When a robot mower drives into its dock, two fixed pins slide into its nose, and each must meet a sprung contact that carries 1.5 A. Design that contact. It is held by an M4 screw on a flat seat.

The pin is 6 mm thick and comes in square to the seat, its axis 15 mm below the screw's. It comes to rest with its tapered end 14 to 20 mm from the seat; the taper is 4 mm long. It may arrive up to 14 mm off to either side. The next contact's centre is 36 mm away, with a 2 mm rib between the two. At the seat, a wall lies 6.7 mm above the screw's axis and another 20.7 below it; the room in front is open. Damp air and grass dust get in. We need 16,000 a year.

The contact has to find a pin that can be 14 mm off centre, so I make it a strip 30 mm wide. That leaves 6 mm to its neighbour, enough for the rib.

It is 0.3 mm phosphor bronze, sheared from strip of that width, bent twice and nickel plated against damp. From a 13 mm foot it rises at 70° for 24 mm, then turns back by 60°. The crest lies 16 mm below the screw and 24 mm out from the seat. The pin's upper side is 12 mm below the screw, so it lifts the crest by 4. The free end stands about 2 mm above the pin, which therefore runs in under it.

As a cantilever with a lever of 24 mm, the strip presses with about 7 N at most. That bends it to some 370 MPa, which calls for spring-hard strip. The foot's edge lies about 0.2 mm under the upper wall, which stops it turning.

The part in OpenSCAD (millimetres):

```openscad
// Contact strip. The origin lies on the seat, on the screw's axis; x points down, z out from the seat.

$fn = 96;
eps = 0.01;

CONTACT_HOLE = 4.2;
STRIP_T = 0.3;
STRIP_W = 30;
STRIP_R = 1;
STRIP_LEGS = [13, 24, 9];
STRIP_BENDS = [70, 60];  // a pin lifts each strip by 4, up to 14 off its middle

foot = STRIP_LEGS[0];
leg = STRIP_LEGS[1];
tip = STRIP_LEGS[2];
first = STRIP_BENDS[0];
second = STRIP_BENDS[1];

bend_steps = 24;
outer = STRIP_R + STRIP_T;

// Centres of the two bends.
c1 = [foot / 2, outer];
c2 = c1 + leg * direction(first);

function direction(angle) = [cos(angle), sin(angle)];

function arc(centre, r, from, sweep) =
    [for (i = [0:bend_steps]) centre + r * direction(from + sweep * i / bend_steps)];

function reversed(points) = [for (i = [len(points) - 1:-1:0]) points[i]];

// One face of the strip, from the foot's end to the tip's, with bends of radius r.
function face(r) = concat(
    [[-foot / 2, outer - r]],
    arc(c1, r, -90, first),
    arc(c2, r, first - 90, second),
    [c2 + r * direction(first + second - 90) + tip * direction(first + second)]
);

module profile() {
    polygon(concat(face(outer), reversed(face(STRIP_R))));
}

module strip() {
    difference() {
        rotate([90, 0, 0])
            linear_extrude(height = STRIP_W, center = true)
                profile();
        translate([0, 0, -eps])
            cylinder(d = CONTACT_HOLE, h = STRIP_T + 2 * eps);
    }
}

strip();
```
